A tray for spent wax hangs under a stainless oven and slides out to the front. Design the runner that carries it; there is one at each side.

The oven is 394 mm wide outside and 340 mm deep, with 1.2 mm sheet sides. Taking its underside as zero, the tray's rim must slide with its lower face 6.3 mm down. The tray is 392 mm wide and 345 mm long; its rim is 9 mm wide and 3.3 mm thick, with the tub's wall straight below the rim's inner edge. Full to the brim, it weighs 65 N, and users draw it half out before they take its weight. Expect hot wax drips and solvent vapour. 800 a year.

The rim needs a ledge, and the ledge needs something to hang from. An angle folded from 1 mm 304 gives both: a web that laps the oven's outer side, where it is welded, and a ledge turned inward below.

The webs stand 394 mm apart, so the tray has 1 mm at each side. The ledge is 9 mm wide. It carries 8 mm of the rim and stays 1 mm clear of the tub. The web rises 22 mm above the ledge, which laps nearly 16 mm of the oven's side.

With the tray half out, its weight lies just past the ledge's front end and its rear rim lifts against the oven, so each runner takes about 36 N. I put that on the front 20 mm of the ledge, at its very edge: 36 x 9/(20 x 1²/6) = 97 MPa, well below the yield of 304. The runner is 320 mm long, 10 mm short of the oven at each end. It is the same from both ends, so one piece turned round serves the other side.

CAD program (CadQuery, mm):

```python
"""Tray runner, as it stands at the left. z = 0 is the ledge's upper face, 6.3 below the oven's underside; x = 0 is the oven's outer side."""

import cadquery as cq

THIN = 1.0
WASTE_RIM = 9
RUNNER_L = 320

runner = (
    cq.Workplane("XZ")
    .polyline([(-THIN, 22), (-THIN, -THIN), (WASTE_RIM, -THIN), (WASTE_RIM, 0), (0, 0), (0, 22)])
    .close()
    .extrude(RUNNER_L / 2, both=True)
    .edges("<X and <Z")
    .fillet(2 * THIN)
    .edges(cq.selectors.NearestToPointSelector((0, 0, 0)))
    .fillet(THIN)
)

result = runner
```
